Stemmed glasses hang upside down by their feet in a dresser's rack, in slots that run front to back. This piece forms the outer side of the outermost slot. Measure across from that slot's centre line and up from the rack's underside. The opposite lip stands 12 mm from the line, with its top at 12, and the glasses must hang level. The case's post is at 85.5, and a cleat under the rack fills 60.5 to 85.5. Two cross pieces, 60 wide, tie the rack together at height 22, flush with its front and rear ends; the rack is 354 deep. Feet measure up to 80 across, and the slot carries 10 N, half of it here. Glasses should find their way in without a careful aim. The left and right sides of 150 dressers a year need one each.

The rail mirrors the lip opposite: its edge stands 12 from the line, which makes a 24 mm slot, and its lip is 12 thick. It is mahogany, 73 wide and 22 high, and ends 0.5 short of the post.

The lip reaches 33 under the foot. A cove of 10 mm radius ends it 45 from the centre line, 5 beyond the rim of an 80 mm foot. The cove begins at 35 and has risen 1.3 under that rim; a flat foot would rest there, on both sides alike, and still hang level. The lip's upper edge is rounded to 8, because a glass's foot thickens toward the stem. If all 5 N sat at the tip over 80 mm of length, the lip would see 0.1 MPa.

At the mouth the edge falls back 10 over 15 mm to guide the stem in. Both ends have this flare, so one routed piece, turned round, serves left and right. Two countersunk holes from below, 20 from the outer edge, take the screws into the cross pieces.

CAD program (CadQuery, mm):

```python
"""Rack end rail.

X runs along the slot, from the middle of the rack's depth. Y counts from the middle
of the rail's width, 48.5 from the slot's centre line, and the lip points to +Y.
Z counts up from the rack's underside.
"""

import cadquery as cq

WIDTH = 650
DEPTH = 380
POST = 40
SPAN = WIDTH - 2 * POST
FRAME = 20
EASE = 1
GROOVE_D = 10
CLEAR_4 = 4.5
SINK_4 = 8
RACK_Y, RACK_W = (6, DEPTH - FRAME), SPAN - EASE
GLASS_SLOTS, GLASS_PITCH, STEM_SLOT, FOOT_SLOT = 4, 133, 24, 90
CLEAT = (787, 807)
LIP_T, LIP_R, COVE_R = 12, 8, 10
FLARE_L, FLARE_W = 15, 10  # the slots' mouths lead a stem in
RACK_RAIL = (CLEAT[1], CLEAT[1] + LIP_T + COVE_R)
BATTEN_W = 60
RACK_SCREW_END = 20
SIDES = (-1, 1)


def size(span):
    return span[1] - span[0]


def mid(span):
    return (span[0] + span[1]) / 2


def inset(span, by=GROOVE_D):
    return span[0] + by, span[1] - by


BATTENS_Y = inset(RACK_Y, BATTEN_W / 2)
END_RAIL_W = (RACK_W - (GLASS_SLOTS - 1) * GLASS_PITCH - STEM_SLOT) / 2
width = END_RAIL_W
screw_y = RACK_SCREW_END - END_RAIL_W / 2

reach, end = (FOOT_SLOT - STEM_SLOT) / 2, size(RACK_Y) / 2
member = (
    cq.Workplane("YZ")
    .moveTo(-width / 2, 0)
    .lineTo(width / 2, 0)
    .lineTo(width / 2, LIP_T - LIP_R)
    .tangentArcPoint((width / 2 - LIP_R, LIP_T), relative=False)
    .lineTo(width / 2 - reach + COVE_R, LIP_T)
    .tangentArcPoint((width / 2 - reach, size(RACK_RAIL)), relative=False)
    .lineTo(-width / 2, size(RACK_RAIL))
    .close()
    .extrude(end, both=True)
)

for x in SIDES:
    flare = (
        cq.Workplane("XY")
        .polyline([
            (x * end, width / 2),
            (x * (end - FLARE_L), width / 2),
            (x * end, width / 2 - FLARE_W),
        ])
        .close()
        .extrude(LIP_T)
    )
    member = member.cut(flare)

member = (
    member.faces("<Z")
    .workplane(origin=(0, screw_y, 0))
    .pushPoints([(y - mid(RACK_Y), 0) for y in BATTENS_Y])
    .cskHole(CLEAR_4, SINK_4, 90)
)

result = member
```
